A robot patrols substations every day on concrete, wet paving and loose grit, and often turns on the spot. Nobody is there to mend a puncture. Design the tyre for its two driven wheels.

- The rim is a plain aluminium drum, 232 mm across and 67 mm wide. At its outer end it shows a flat ring about 5 mm wide.
- The axle stands 142 mm above the floor.
- Each wheel carries 160 N standing and three times that in jolts. Peak torque is 35 N·m, forward and back.
- The body's wheel arch lies 148 mm from the axle.
- The tyre may stand out up to 8 mm beyond either end of the rim.
- −5 to 60 °C, in sun and rain.
- 300 a year; the tyre may stay on its rim for life.

Without air there is nothing to puncture, so the tyre is solid natural rubber, 26 mm thick from rim to tread. Plain natural rubber cracks in sun and ozone, so the mix must hold carbon black and an antiozonant. It is moulded in two halves with four tread segments that draw outward.

The radius is 142 mm, which leaves 6 mm to the arch. The tread is crowned by 1.5 mm and its shoulders are rounded to 9 mm, so the edges scrub less when the robot turns on the spot.

Three grooves, 2.6 mm wide and about 4 mm deep, run round it. Between them stand two rows of 36 blocks, one cut straight and one at about 16°. Each shoulder has 44 notches that widen outward, so grit can leave.

It is bonded to the rim. Peak torque puts 35 / 0.116 = 302 N on 48,800 mm² of bond, under 0.01 MPa. A lip 5 mm thick hooks over the rim's outer end and sets the tyre's place while the glue cures.

The part in build123d (millimetres):

```python
"""Tyre. Solid tyre: two rows of blocks between three grooves, and notched shoulders.

z runs outward along the axle from the robot's middle; the rim lies from z = 183 to 250.
"""

import math
from build123d import *

AXLE_Z = 142
TYRE_R, TYRE_X, TYRE_SHOULDER, TYRE_CROWN, TYRE_LIP, TYRE_LIP_R = AXLE_Z, (182, 255), 9, 1.5, 5, 110
TREAD_DEPTH, GROOVE, GROOVE_OFF, BLOCKS, BLOCK_SLANT = 3.5, 2.6, 18, 36, 18
NOTCHES, NOTCH_WIDE, NOTCH_START, NOTCH_STEP = 44, (5, 8), 22, 28  # a notch widens at its step; both from the tyre's middle
RIM_OUT = 116
CUT = Mode.SUBTRACT
UP = (0, 0, 1)
LEFT = (1, 0, 0)
BACK = (0, 1, 0)
SIDES = (1, -1)


def rod(diameter, start, way, length):
    return Solid.make_cylinder(diameter / 2, length, Plane(origin=start, z_dir=way))


def outline(points, plane=Plane.XY):
    """A sketch through (x, y) points. A third number rounds that corner; a negative one chamfers it."""
    area = sum(a[0] * b[1] - a[1] * b[0] for a, b in zip(points, [*points[1:], points[0]]))
    with BuildSketch(plane) as drawn:
        Polygon(*[p[:2] for p in (points if area > 0 else points[::-1])], align=None)
        for x, y, size in (p for p in points if len(p) > 2 and p[2]):
            corner = drawn.vertices().sort_by_distance((x, y, 0))[0]
            fillet(corner, size) if size > 0 else chamfer(corner, -size)
    return drawn.sketch


def both_sides(half):
    """An outline that is symmetric about x = 0, from its half."""
    return [*half, *[(-p[0], *p[1:]) for p in half[::-1]]]


def prism(sketch, first, last, way):
    """A sketch on a plane through the origin, drawn out from first to last along that way."""
    return Solid.extrude(Pos(Vector(way) * first) * sketch.face(), Vector(way) * (last - first))


def turned(profile):
    """An (r, z) outline revolved about z."""
    return Solid.revolve(outline(profile, Plane.XZ).face(), 360, Axis.Z)


def sleeve(bore, outside, z0, z1, edge=0):
    return turned([(bore / 2, z0, -edge), (outside / 2, z0, -edge), (outside / 2, z1, -edge), (bore / 2, z1, -edge)])


def tyre_section(inset=0):
    (x0, x1), r = TYRE_X, TYRE_R - inset
    with BuildSketch(Plane.XZ) as section:
        with BuildLine():
            top = [(r - TYRE_CROWN, x1 - inset), (r - TYRE_CROWN, x0 + inset)]
            Polyline(top[1], (TYRE_LIP_R - inset, x0 + inset), (TYRE_LIP_R - inset, x1 - inset), top[0])
            ThreePointArc(top[0], (r, (x0 + x1) / 2), top[1])
        make_face()
        fillet(section.vertices().group_by(Axis.X)[-1], TYRE_SHOULDER - inset)
    return section.sketch


(x0, x1), root, middle = TYRE_X, TYRE_R - TREAD_DEPTH, sum(TYRE_X) / 2
pitch = 2 * math.pi * TYRE_R / BLOCKS
shift = (GROOVE_OFF - 2) * math.tan(math.radians(BLOCK_SLANT))
across = lambda points: prism(outline([(y, middle + z) for y, z in points], Plane.YZ), root - 0.5, TYRE_R + 1, LEFT)
straight = across([(-GROOVE / 2, 0), (GROOVE / 2, 0), (GROOVE / 2, GROOVE_OFF), (-GROOVE / 2, GROOVE_OFF)])
slanted = across([(-GROOVE / 2, 0), (GROOVE / 2, 0), (shift + GROOVE / 2, -GROOVE_OFF), (shift - GROOVE / 2, -GROOVE_OFF)])
steps = lambda side: [(wide / 2, middle + side * z) for wide, span in zip(NOTCH_WIDE, ((NOTCH_START, NOTCH_STEP), (NOTCH_STEP, 37))) for z in span]
floor = lambda side: [(root - 1, middle + side * NOTCH_START), (TYRE_R + 1, middle + side * NOTCH_START), (TYRE_R + 1, middle + side * 37), (root - 7, middle + side * 37)]
notch = lambda side: prism(outline(floor(side), Plane.XZ), -10, 10, BACK) & prism(outline(both_sides(steps(side)), Plane.YZ), RIM_OUT, TYRE_R + 2, LEFT)
with BuildPart() as tyre:
    revolve(tyre_section(), Axis.Z)
    add(rod(2 * RIM_OUT, (0, 0, x0), UP, x1 - x0 - TYRE_LIP), mode=CUT)
    add([sleeve(2 * root - 1.6, 2 * TYRE_R + 2, middle + z - GROOVE / 2, middle + z + GROOVE / 2) for z in (-GROOVE_OFF, 0, GROOVE_OFF)], mode=CUT)
    add([Rot(Z=360 / BLOCKS * (k + step)) * groove for k in range(BLOCKS) for groove, step in ((straight, 0), (slanted, 0.4))]
        + [Rot(Z=360 / NOTCHES * k) * cut for cut in map(notch, SIDES) for k in range(NOTCHES)], mode=CUT)

result = tyre.part
```
